Two sealed actuators on each vehicle need the same link between gearmotor and output shaft. Take the gearmotor's face as zero.

The motor's shaft is 8 mm and ends at 20, with a flat 3.5 from the axis between 6 and 20. The output shaft is in line with it, also 8 mm, from 34 to a 10 mm shoulder at 50; its flat, at the same depth, runs from 39 to 49. Both turn in a 20 mm bore, which has one 6 mm access hole in its wall at 12. The output shaft goes in with the link already on it.

The worst torque is 4 N m, either way, and the drive must not slip, as an encoder on the motor tells us the position. It runs dry inside the housing. Forty a year.

Both shafts are held in line by the housing, so a rigid sleeve will do, and it adds no wind-up between encoder and load. It is turned from 316, 18 across, which leaves 1 mm to the bore, and runs from 5 to 50, up against the output shaft's shoulder.

The 8 mm bore goes right through. Two M5 set screws on one line, at 12 and 44, press on the flats. The screw at 44 is tightened on the bench. The other lies under the access hole, and is tightened once the shafts are together.

A flat turns against its screw at a lever of at most 1.75 mm, half the width of the screw's point, so 4 N m loads the screw with at least 2.3 kN. The 5 mm wall gives that screw over five turns of thread, and steel stands repeated tightening better than aluminium.

The model, in FreeCAD:

```python
"""Coupling."""

import FreeCAD as App
import Part
from FreeCAD import Vector

MOTOR_SHAFT = 8
COUPLING_D = 18
COUPLING_Z = 5
COUPLING_END = 50
GRUB_D = 5
GRUB_Z = (12, 44)
C05 = 0.5
HALF_SECTION = 210  # clear of every cross hole

length = COUPLING_END - COUPLING_Z
coupling = Part.makeCylinder(COUPLING_D / 2, length, Vector(0, 0, COUPLING_Z))
rims = [e for e in coupling.Edges if isinstance(e.Curve, Part.Circle)]
coupling = coupling.makeChamfer(C05, rims)
coupling = coupling.cut(Part.makeCylinder(MOTOR_SHAFT / 2, length + 2, Vector(0, 0, COUPLING_Z - 1)))
coupling.rotate(Vector(0, 0, 0), Vector(0, 0, 1), HALF_SECTION)

for z in GRUB_Z:
    coupling = coupling.cut(Part.makeCylinder(GRUB_D / 2, COUPLING_D / 2, Vector(2, 0, z), Vector(1, 0, 0)))

result = coupling
Part.show(result)
```
